People hit the stop button on a truck's console hard, and the thin plastic hood cannot take that alone. This part props the button panel's left side from a steel wall behind it. x is from the centre line, heights from the floor.

- Wall: M6 threads at x -130, heights 1,190 and 1,240.
- Panel: its middle is 309 mm ahead of the wall at height 1,195, tilted 53.5 degrees from level. The hood's underside lies 4 mm beneath it.
- Two M4 panel screws come through the hood. Measured in the panel's plane, they are 113 out and 50 below the middle, and 134 out and 50 above.
- Keep clear of a switch 105 out and 24 above the middle: 26 mm across its nut, 30 deep.
- A blow of 500 N on the panel, half of it on this side.
- 300 a year.

A blow of 250 N at 309 mm from the wall makes at most 77 N m. The stiff way to carry it is a web standing on edge, running straight from panel to wall.

I cut it from 4.76 mm S235 with a laser and fold a flange at each end on the brake. At the wall the web is 82 mm high: 77 N m / 5,330 mm³ = 14.5 MPa. The upper M6 screw pulls with about 1.5 kN, 12 mm from the bend, so the flange sees about 120 MPa.

The front flange lies parallel to the panel, 0.1 mm under the hood, so the M4 screws clamp panel and hood onto metal. They are tapped straight into it, with more than one diameter of thread.

Its inner part is cut away beside the switch, leaving a wide foot at the lower screw and a narrow strip at the upper one. Toward the panel the web's edges slope to follow the tilt.

The model, in CadQuery:

```python
"""Left console bracket. z is up from the floor; y runs back toward the wall, whose face is y = 416.95. It is drawn for the right side, then mirrored."""

import math
import cadquery as cq

T5 = 4.76
T19 = 19.05
CLEAR = {3: 3.4, 4: 4.5, 5: 5.5, 6: 6.6, 8: 9, 10: 11, 12: 13.5, 16: 17.5}  # clearance holes, ISO 273 medium
BACK_Y = 436
SKIN = 4  # wall of the formed covers
PANEL_AT = (0, 108, 1195)
PANEL_TILT = 53.5
PANEL_SCREWS = [(113, -50), (134, 50)]
BULK_Y = BACK_Y - T19
BRACKET_X, BRACKET_SCREWS = 152, (1190, 1240)


def sin(degrees):
    return math.sin(math.radians(degrees))


def cos(degrees):
    return math.cos(math.radians(degrees))


def folded(plane, width, length, thickness, radius):
    """A bent flange with a 12 mm lip; the plane's origin is the sharp outer corner, radius is the inside one."""
    bend = radius + thickness
    return (
        cq.Workplane(plane)
        .moveTo(0, -12)
        .lineTo(0, -bend)
        .tangentArcPoint((-bend, 0), relative=False)
        .lineTo(-width, 0)
        .lineTo(-width, -thickness)
        .lineTo(-bend, -thickness)
        .tangentArcPoint((-thickness, -bend), relative=False)
        .lineTo(-thickness, -12)
        .close()
        .extrude(length)
    )


PANEL = cq.Plane(origin=PANEL_AT, xDir=(1, 0, 0), normal=(0, -sin(PANEL_TILT), cos(PANEL_TILT)))


def console_bracket():
    """A web from the bulkhead forward, with a flange under the button plate's screws."""
    under_hood = cq.Plane(PANEL.toWorldCoords((0, 0, -SKIN - 0.1)), PANEL.xDir, PANEL.zDir)
    x = BRACKET_X
    low, high = BRACKET_SCREWS[0] - 16, BRACKET_SCREWS[1] + 16

    def spot(up, down):
        return under_hood.toWorldCoords((0, up, -down)).toTuple()[1:]

    web = (
        cq.Workplane("YZ", origin=(x, 0, 0))
        .polyline([
            spot(-60, 12), spot(-60, 32), (200, low), (BULK_Y - 12, low),
            (BULK_Y - 12, high), (200, high - 22), spot(58, 32), spot(58, 12),
        ])
        .close()
        .extrude(-T5)
    )
    web = web.edges(cq.selectors.NearestToPointSelector((x - T5 / 2, 200, low))).fillet(60)
    web = web.edges(cq.selectors.NearestToPointSelector((x - T5 / 2, 200, high - 22))).fillet(20)

    across = cq.Plane(under_hood.toWorldCoords((x, 58, 0)), (1, 0, 0), under_hood.yDir * -1)
    panel_flange = folded(across, 50, 118, T5, 5)
    back_flange = folded(cq.Plane((x, BULK_Y, low), (1, 0, 0), (0, 0, 1)), 34, high - low, T5, 5)

    notch = (
        cq.Workplane(under_hood)
        .workplane(offset=1)
        .polyline([(90, -36), (126, -20), (126, 60), (90, 60)])
        .close()
        .extrude(-T5 - 2)
        .edges(cq.selectors.NearestToPointSelector(under_hood.toWorldCoords((126, -20, -T5 / 2)).toTuple()))
        .fillet(6)
    )
    panel_holes = cq.Workplane(under_hood).pushPoints(PANEL_SCREWS).circle(4 / 2).extrude(-T5)
    back_holes = (
        cq.Workplane("XZ", origin=(0, BULK_Y, 0))
        .pushPoints([(x - 22, z) for z in BRACKET_SCREWS])
        .circle(CLEAR[6] / 2)
        .extrude(T5)
    )
    return web.union(panel_flange).union(back_flange).cut(notch).cut(panel_holes).cut(back_holes)


part = console_bracket()

result = part.mirror("YZ")
```
